On the left of a grinding machine's work room, oil running down a removable side panel has to be led into the gutter of the cast bed. Take as datum the top outer edge of the bed's left rim, at the upright face of the steel splash sheet in front: the panel stands 48 mm outward, the rim is 25 mm thick, a steel wall closes the room 796 mm to the rear, and a drip edge on the panel ends 153 mm up and 11 mm off it. Below 81 mm the front sheet leans rearward, by 53.5 mm at a height of 10 mm; a cable chain's bend of 120 mm outer radius comes as near as a centre 102 mm inward and 132 mm up, and 40 sheets are needed a year.

The sheet bridges the gap between panel and bed, and must stay out of the cable chain's way. It is laser-cut from 2 mm DC01, bent once and painted.

A 60 mm upright part stands 1 mm off the panel, which can therefore be removed. Its top is 3 mm under the drip edge, and the drips fall inside it.

From 90 mm above the rim the sheet slopes at about 45° and ends 10 mm above the rim, 32 mm inward. That is 7 mm past the rim's inner face, so the oil drops into the gutter. The chain's bend passes the slope with 14 mm to spare.

The lower front corner is cut at a slant that follows the leaning front sheet. The two meet in a valley that can be welded tight. The rear end is square and is welded to the wall.

CAD program (build123d, mm):

```python
"""Left splash sheet.

x runs inward, y to the rear, z up from the floor; the brief's datum lies at (-1265, 84, 680).
"""

import math
from build123d import *

CUT = Mode.SUBTRACT
PLANES = {"x": Plane.YZ, "y": Plane.XZ, "z": Plane.XY}
SHEET = 2
LEFT = -1315
WALL = 880  # front of the tall rear housing, and back wall of the work room
SILL = 976
DRIP = 690  # lower edge of the inner walls, just over the bed's rim
SPLASH_LINE = [(82, SILL - 7), (82, 760), (135, DRIP)]
SPLASH_KNEE = 770
SPLASH_TOP = 830
X_LEFT = (LEFT + 2, LEFT + 42)
BED_X = (-1265, 1265)


def start_plane(axis, span):
    return PLANES[axis].offset(-max(span) if axis == "y" else min(span))


def push(sketch, axis, span, mode):
    extrude(sketch, amount=abs(span[1] - span[0]), dir=PLANES[axis].z_dir, mode=mode)


def prism(axis, span, outline, mode=Mode.ADD):
    """An outline in the two other coordinates, extruded along the axis; a third number rounds that corner."""
    with BuildSketch(start_plane(axis, span)) as shape:
        Polygon(*[corner[:2] for corner in outline], align=None)
        for u, v, radius in (corner for corner in outline if len(corner) == 3):
            fillet(shape.vertices().sort_by_distance((u, v, 0))[0], radius)
    push(shape.sketch, axis, span, mode)


def folded(axis, span, line, t=SHEET, radius=None):
    """Sheet bent along a line of corners, with the metal on the line's left; the inside radius is one thickness unless given."""
    radius, points = radius or t, [Vector(p) for p in line]
    runs = [(b - a).normalized() for a, b in zip(points, points[1:])]
    near, far = [], []
    for point, before, after in zip(points, runs[:1] + runs, runs + runs[-1:]):
        across = Vector(0, 0, 1).cross(before + after) * (t / (1 + before.dot(after)))
        turn = before.cross(after).Z
        radii = [(), ()] if abs(turn) < 1e-9 else [(radius + t,), (radius,)][::1 if turn > 0 else -1]
        near.append((point.X, point.Y, *radii[0]))
        far.append((point.X + across.X, point.Y + across.Y, *radii[1]))
    prism(axis, span, near + far[::-1])


def side_splash_sheet(wall, drip):
    _, (front, knee), (lip, _) = SPLASH_LINE
    line, fall = [(wall, SPLASH_TOP), (wall, SPLASH_KNEE), (drip, DRIP)], (lip - front) / (knee - DRIP)
    folded("y", (front + SHEET, WALL), line if wall < drip else line[::-1])
    uphill = Vector(wall - drip, 0, SPLASH_KNEE - DRIP).normalized()
    lip += SHEET * math.hypot(1, fall)
    with BuildSketch(Plane(origin=(drip, 0, DRIP), x_dir=uphill, z_dir=uphill.cross(Vector(0, 1, 0)))) as mitre:
        Polygon((0, front), ((lip - front) / fall / uphill.Z, front), (0, lip), align=None)
    extrude(mitre.sketch, amount=2 * SHEET, both=True, mode=CUT)


with BuildPart() as part:
    side_splash_sheet(X_LEFT[0] + 1, BED_X[0] + 32)

result = part.part
```
